- Closes the lid of a wooden tool case and is its largest visible face.
- Sits in a recess of 552 × 222 mm with 5 mm corner radii, on a ledge 6 wide that lies 6 below the lid's rim. It must finish flush with the rim and hold the four walls square.
- Underneath, two upright bars are fixed to it, each 18 × 95 mm with square corners, long side front to back. From the panel's centre they lie 65 to either side and 52.5 toward the front. Their upper ends stand 2 above the panel's underside.
- Tools under the lid push each bar up with an estimated 50 N.
- It is joined to the walls all round, and the air goes from dry to damp through the year.
- 3,000 a year.

Held on all four sides, this panel mustn't swell. Solid oak 222 mm wide would move about 1.7 mm each way over a year, so it is 6 mm plywood faced with oak veneer, with the lid's rim hiding the edges.

At 551.8 × 221.8 mm it leaves 0.1 mm a side for glue.

The bars sit in housings 2 mm deep, which place them without measuring and leave 4 mm of ply. The housings are 18.2 mm wide. The cutter leaves 6 mm radii in their corners, so they are 107 mm long: 6 mm more at each end than the bars, whose square corners then clear. Housings and outline are routed in one setting, underside up.

The model, in CadQuery:

```python
"""Top."""

import cadquery as cq

length, depth = 560, 230
wall = 10
glue_line = 0.1
fit = 0.2  # play across the width of the housings
panel_t, lip, rebate_r = 6, 4, 5  # the plywood top lies flush in a rebate, inside a rounded lip of solid oak
rack_x = 65
rack_t = 18
rack_l = 105
rack_y = wall + (rack_l - depth) / 2
housing_r = 6
bar_l = 95
bar_housing = 2

top = (
    cq.Workplane("XY")
    .rect(length - 2 * (lip + glue_line), depth - 2 * (lip + glue_line))
    .extrude(panel_t)
    .edges("|Z")
    .fillet(rebate_r)
)
housings = (
    cq.Workplane("XY")
    .pushPoints([(-rack_x, rack_y), (rack_x, rack_y)])
    .rect(rack_t + fit, bar_l + 2 * housing_r)
    .extrude(bar_housing)
    .edges("|Z")
    .fillet(housing_r)
)

result = top.cut(housings)
```
